Some joints in a toy building set hold three ABS beams, and a child stacks them one at a time. The connector must keep the middle beam in place before the third is on.

- From the plane between the first and second beam, the first fills -7.9 to -0.1 mm, the second 0.1 to 7.9 mm and the third 8.1 to 15.9 mm.
- Holes are 4.9 mm, with recesses 6.1 mm across and 0.8 mm deep in every face.
- No end may stand out of the stack.
- All three beams sit without play.
- Load across the axis: up to 16 N.
- Pushed in and pulled out by hand, with no more than 25 N for each beam.

Yearly quantity: 140,000.

The middle beam needs a catch of its own. A tongue is cut into one side of the long end, 1.4 mm wide and 5.4 mm long, and its lip springs out in the recess behind the second beam. The lip's crest, 4.9 mm from the tongue's root, bends in by 0.2 mm, at about 1.5 x 0.9 x 0.2 / 4.9² = 1.1% strain. When the third beam comes, the lip lies hidden between the two.

The rest is a 4.8 mm tube in acetal, 23.6 mm long. A 1.7 mm collar sits between the first and second beam. Both ends are split by a 6.2 mm slot and have 5.3 mm lips for the outermost recesses. The tips stop 0.1 mm under the outer faces.

Each of the three layers has four crush ribs of 4.98 mm, which take up the play. The pin is moulded round two core pins that meet half way along. The tube is weakest between the second and third beam, where the gap round the tongue leaves about 8 mm² of it; across that, 16 N is only 2 MPa.

The part in FreeCAD (millimetres):

```python
"""Long friction pin."""

from math import radians, tan
import FreeCAD as App
import Part
from FreeCAD import Vector

PITCH = 8
BEAM_T = 7.8
HOLE_D = 4.9
RECESS_DEPTH = 0.8
DRAFT = 0.5
PIN_D, PIN_BORE, PIN_END_GAP, PIN_LEAD = 4.8, 3.2, 0.2, 0.3
COLLAR_D, COLLAR_L = 6, 1.7  # it floats 0.05 between two recesses, so a tip always stays under its beam's far face
GATE_FLAT_X = 2.5  # a flat on the collar takes the gate, whose vestige then clears the recess
LIP_D, LIP_W, LIP_BACK, LIP_ANGLE = 5.3, 2, 0.2, 30  # ramped both ways: a pin goes in with some 12 N and comes out with 15
PIN_SLOT_W = 1.6
PIN_SLOT_L = 6.2
TONGUE_W, TONGUE_L, TONGUE_GAP = 1.4, 5.4, 0.6  # the long pins' middle catch
RIB_D, RIB_W, RIB_X, RIB_L, RIB_RAMP = 4.98, 0.4, 1.75, 5.6, 1  # crush ribs of the friction pins
SHOULDER_L = PITCH - BEAM_T + 2 * RECESS_DEPTH  # between the floors of two facing recesses
FIT = 0.05


def turned(profile):
    """A solid of revolution about Z from that profile (radius, height)."""
    points = [Vector(r, 0, z) for r, z in profile]
    face = Part.Face(Part.makePolygon(points + points[:1]))
    return face.revolve(Vector(0, 0, 0), Vector(0, 0, 1), 360)


def catch(profile, width, turn=0, one_side=False):
    """A bead of that profile (radius, height) on the prongs at +X and -X."""
    bead = turned([(0, profile[0][1]), *profile, (0, profile[-1][1])])
    box = Part.makeBox(2 * LIP_D, width, 2 * PITCH, Vector(0 if one_side else -LIP_D, -width / 2, 0))
    box.rotate(Vector(0, 0, 0), Vector(0, 0, 1), turn)
    return bead.common(box).removeSplitter()


def lip_profile(layers):
    """A lip in the far recess of that layer: a ramp to let go, a long ramp to go in, and a nose that is smaller than the hole."""
    foot, tip = layers * PITCH - SHOULDER_L / 2, layers * PITCH - PIN_END_GAP
    nose = foot + LIP_BACK + (LIP_D - HOLE_D) / 2 / tan(radians(LIP_ANGLE))
    return [(PIN_D / 2, foot), (LIP_D / 2, foot + LIP_BACK), (HOLE_D / 2, nose), (HOLE_D / 2 - tip + nose, tip)]


def pin_ribs():
    """Four crush ribs in one layer, which rise out of the shank along a ramp."""
    ribs = turned([(0, 0), (RIB_D / 2, 0), (RIB_D / 2, RIB_L - RIB_RAMP), (PIN_D / 2 - FIT, RIB_L), (0, RIB_L)])
    left, right = [Part.makeBox(RIB_W, PITCH, RIB_L, Vector(x - RIB_W / 2, -PITCH / 2, 0)) for x in (-RIB_X, RIB_X)]
    return ribs.common(left.fuse(right)).removeSplitter()


def pin_slot(bottom, tip):
    """The slot between two prongs, along Y."""
    r, y, top = PIN_SLOT_W / 2, -LIP_D, tip + PIN_SLOT_W
    a, b = Vector(-r, y, top), Vector(-r, y, bottom + r)
    c, d = Vector(r, y, bottom + r), Vector(r, y, top)
    outline = Part.Wire([
        Part.LineSegment(a, b).toShape(),
        Part.Arc(b, Vector(0, y, bottom), c).toShape(),
        Part.LineSegment(c, d).toShape(),
        Part.LineSegment(d, a).toShape(),
    ])
    return Part.Face(outline).extrude(Vector(0, 2 * LIP_D, 0))


def collar(length):
    """A collar from z = 0 up, with the flat for the gate at +X."""
    ring = Part.makeCylinder(COLLAR_D / 2, length)
    return ring.cut(Part.makeBox(COLLAR_D, COLLAR_D, length, Vector(GATE_FLAT_X, -COLLAR_D / 2, 0)))


def pin_end(layers, ribbed):
    """One end of a pin from the collar's middle up: a split tube with a lip on each prong; a long end catches its first layer with a tongue."""
    length, lips = layers * PITCH - PIN_END_GAP, catch(lip_profile(layers), LIP_W)
    ring, ribs, slot = collar(COLLAR_L / 2), pin_ribs(), pin_slot(length - PIN_SLOT_L, length)
    end = Part.makeCylinder(PIN_D / 2, length)
    end = end.makeChamfer(PIN_LEAD, [e for e in end.Edges if e.BoundBox.ZMin > length - 0.01])
    end = end.fuse(ring).removeSplitter()
    end = end.fuse(lips).removeSplitter()
    for layer in range(layers if ribbed else 0):
        end = end.fuse(ribs.translated(Vector(0, 0, layer * PITCH + COLLAR_L / 2))).removeSplitter()
    end = end.cut(slot).removeSplitter()
    if layers == 2:
        tongue_lip = catch(lip_profile(1), TONGUE_W, 90, one_side=True)
        end = end.fuse(tongue_lip).removeSplitter()
        z = PITCH - PIN_END_GAP - TONGUE_L
        gap_w = TONGUE_W + 2 * TONGUE_GAP
        gap = Part.makeBox(gap_w, LIP_D, TONGUE_L + TONGUE_GAP, Vector(-gap_w / 2, 0, z))
        tongue = Part.makeBox(TONGUE_W, LIP_D, TONGUE_L, Vector(-TONGUE_W / 2, 0, z))
        end = end.cut(gap.cut(tongue)).removeSplitter()
    return end


def pin_bore(start, end):
    """The bore along Z from start out to the pin's end, widening by the draft."""
    length = abs(end - start)
    return Part.makeCone(PIN_BORE / 2 - length * tan(radians(DRAFT)), PIN_BORE / 2, length, Vector(0, 0, start), Vector(0, 0, end - start))


def pin_bores(layers):
    """The two bores that meet half way along a pin."""
    return [pin_bore((layers - 1) * PITCH / 2, end) for end in (layers * PITCH, -PITCH)]


layers = 2
ribbed = True

upper, lower, bores = pin_end(layers, ribbed), pin_end(1, ribbed), pin_bores(layers)
lower.rotate(Vector(0, 0, 0), Vector(1, 0, 0), 180)
part = upper.fuse(lower).removeSplitter()
for bore in bores:
    part = part.cut(bore).removeSplitter()

result = part
Part.show(result)
```
